The lift cylinder's barrel is taller than its stroke needs, because its head is steadied high on the mast. Something inside must end the stroke at 800 mm.

Take the piston's top face, with the ram fully down, as datum. The gland's end face is 1,389 above it; it is flat from 41 to 51 mm diameter. The barrel's bore is 50, and the rod is 40 across and runs up the middle. The new part must travel with the piston and must not wander along the rod or score the honed bore.

If the pump runs on against the stop, the full 39 kN goes through this part. It lives in oil mist. 300 a year.

1,389 less 800 leaves 589 mm, and that is the tube's length. A plain tube round the rod carries the stop load straight from piston to gland, so sawing to length is nearly all the work.

I choose S355 tube 48 × 3.5. It leaves 1 mm to the honed bore and about 0.5 to the rod. Its section is 489 mm², or 447 at the cross hole, so 39.3 kN gives 88 MPa at the weakest place.

A 6 mm hole goes through both walls 50 from the lower end. A spring pin through it and the rod keeps the tube on the piston. The pin only locates; the thrust passes through the tube's ends. Oil mist protects the steel, so it gets oil and no coating.

The model, in FreeCAD:

```python
"""Stop tube."""

import FreeCAD as App
import Part
from FreeCAD import Vector

BACK = Vector(-1, 0, 0)
BELLY = 22  # ground clearance
HEAVY = 25  # thickness of the plate that the cylinder stands on
LIFT = 1600
STROKE = LIFT / 2
FOOT_Z = BELLY + HEAVY
FOOT_H = 48
FOOT_SPIGOT = 8
BARREL_Z, BARREL_TOP = FOOT_Z + FOOT_H, 1520
COLLAR_H = 73
COLLAR_LAP = 15
COLLAR_Z = BARREL_TOP - COLLAR_LAP
GLAND_IN = 38
GLAND_Z = COLLAR_Z + COLLAR_H
PISTON_H = 48
PISTON_Z = BARREL_Z + FOOT_SPIGOT
STOP_TUBE_L = GLAND_Z - GLAND_IN - STROKE - PISTON_Z - PISTON_H

TUBE_PIN, TUBE_PIN_Z = 6, 50  # the pin through the stop tube
STOP_TUBE = (48, 3.5)

tube = Part.makeCylinder(STOP_TUBE[0] / 2, STOP_TUBE_L)
bore = Part.makeCylinder(STOP_TUBE[0] / 2 - STOP_TUBE[1], STOP_TUBE_L)
pin_hole = Part.makeCylinder(TUBE_PIN / 2, STOP_TUBE[0] + 2, Vector(STOP_TUBE[0] / 2 + 1, 0, TUBE_PIN_Z), BACK)

result = tube.cut(bore).cut(pin_hole)
Part.show(result)
```
